- The front of a slide-in power module: it carries the mains inlet and holds the module to the terminal.
- Datum: centre of the front's outer face; x to the right seen from the front, heights from the centre, depths behind the face.
- Terminal: bay opening 115.8 x 39.8, M3 threads at x = ±63. Rear panel 43.6 high; the next module is 150 away.
- Two captive thumbscrews, 10.5 knobs, pressed into 5.6 holes.
- Inlet: cut-out 47 x 21.5 centred at x = 1; its clips take a panel up to 1.2 thick.
- Case: 39 high. The cover's lip lies at height 18.5 with M3 threads at x = ±49.5; the tray's at -18.5 with threads at x = ±48. All are 7.5 deep. Both lips are free back to 13 deep, and nothing behind the terminal's panel may stand outside the 39.
- Load: up to 31 N at one thumbscrew, along the depth.
- Dark grey in front; must bond electrically to cover and tray.
- 4,000 a year.

Two things pull against each other here: a painted front and bare metal for earth. The faceplate is 1 mm galvanised steel, turret punched, folded and powder coated, with flanges and holes masked. Two 0.06 mm coats make it 1.12 mm, inside the inlet clips' 1.2 mm.

It measures 137 x 40 mm. The width just covers the knobs, and each ear lands on 10.6 mm of the terminal's panel.

Two flanges, 114 mm wide and 13 mm deep, fold back over the lips with their outsides 39 mm apart. Their countersinks are 0.7 mm deep, so the screw heads lie flush. Reliefs reach to the start of each bend and 1.5 mm past its ends, so the ears stay flat.

Those reliefs leave the ear 35.4 mm high at its root. With 31 N acting 6 mm out, bending is 186 N·mm on 5.9 mm3, about 32 MPa on average, which is low for this steel.

The model, in CadQuery:

```python
"""Faceplate. Lies on its face, its top toward -y."""

import cadquery as cq

T = 1
CASE_H = 39
RELIEF = 1.5
TOP_SCREW_X, FRONT_SCREW_Y = 49.5, 7.5
BOTTOM_SCREW_X = 48
CSK_D, CSK_HOLE = 5.4, 4  # for thin, undercut M3 heads: a full ISO head would land on the nut
FACE_W, FACE_H, CORNER_R = 137, 40, 2
FACE_R = 0.8  # inside radius; the reliefs reach to the start of the bend
FLANGE_W, FLANGE_D = 114, 13
THUMB_X, FERRULE_HOLE = 63, 5.6
INLET_X, CUTOUT_W, CUTOUT_H = 1, 47, 21.5  # cut-out

reliefs = (
    cq.Workplane("XY")
    .pushPoints([(0, -FACE_H / 2), (0, FACE_H / 2)])  # bend reliefs
    .rect(FLANGE_W + 2 * RELIEF, FACE_H - CASE_H + 2 * (FACE_R + T))
    .extrude(T)
)
face = (
    cq.Workplane("XY")
    .rect(FACE_W, FACE_H)
    .extrude(T)
    .edges("|Z")
    .fillet(CORNER_R)
    .cut(reliefs)
)

inside = (
    cq.Workplane("XY", origin=(0, 0, T))
    .box(FLANGE_W, CASE_H - 2 * T, FLANGE_D, centered=(True, True, False))
    .edges("|X and <Z")
    .fillet(FACE_R)
)
flanges = (
    cq.Workplane("XY")
    .box(FLANGE_W, CASE_H, FLANGE_D, centered=(True, True, False))
    .edges("|X and <Z")
    .fillet(FACE_R + T)
    .cut(inside)
)

cutout = cq.Workplane("XY").center(INLET_X, 0).rect(CUTOUT_W, CUTOUT_H).extrude(T)
ferrule_holes = (
    cq.Workplane("XY")
    .pushPoints([(-THUMB_X, 0), (THUMB_X, 0)])
    .circle(FERRULE_HOLE / 2)
    .extrude(T)
)
faceplate = face.union(flanges).cut(cutout).cut(ferrule_holes)

faceplate = (
    faceplate.copyWorkplane(cq.Workplane("XZ", origin=(0, -CASE_H / 2, FRONT_SCREW_Y)))
    .pushPoints([(-TOP_SCREW_X, 0), (TOP_SCREW_X, 0)])
    .cskHole(CSK_HOLE, CSK_D, 90, depth=T)
)
faceplate = (
    faceplate.copyWorkplane(cq.Workplane("ZX", origin=(0, CASE_H / 2, FRONT_SCREW_Y)))
    .pushPoints([(0, -BOTTOM_SCREW_X), (0, BOTTOM_SCREW_X)])
    .cskHole(CSK_HOLE, CSK_D, 90, depth=T)
)

result = faceplate
```
